Inside the rear end of a track's side frame, a web must carry bending from the end plate into the two side walls. A 15 mm gusset on the far side of the end plate brings in up to 2.4 kN m in the horizontal plane, and the web lies level in line with it. The walls' inner faces are 184 mm apart, and both are welded to the end plate. Measured from the end plate's inner face, the flange of the nearest track roller begins at 64 mm. The place is open to mud from below. With four in each undercarriage, 1,200 are needed a year.

A gusset that ends on an unsupported plate only bends that plate. The web continues it at the same 15 mm thickness and, where it is welded to both walls, turns the moment into a pair of forces on them: 2.4 kN m / 184 mm = 13 kN each.

It spans the full 184 mm and is 50 mm long, which leaves 14 mm to the roller's flange. The corners at the end plate are cut off by 8 mm to clear the welds there, so 42 mm of edge remains on each wall. At 13 kN the plate beside that edge sees 13,000 / (42 × 15) = 21 MPa in shear.

The shape is flat, so it is cut by laser from S355. It is symmetrical, and fits either side frame and either level.

The part in CadQuery (millimetres):

```python
"""End web. Lies level behind the end plate, and leads a gusset's moment into the walls."""

import cadquery as cq

FRAME_HALF = 100
WALL = 8
INSIDE = FRAME_HALF - WALL
ROOT_T = 15
END_WEB_L = 50


def both_ends(half):
    """A half section that is the same on both sides of z = 0."""
    return half + [(r, -z) for r, z in reversed(half)]


half = [(0, INSIDE - WALL), (-WALL, INSIDE), (-END_WEB_L, INSIDE)]
web = cq.Workplane("XY").polyline(both_ends(half)).close().extrude(ROOT_T)

result = web
```
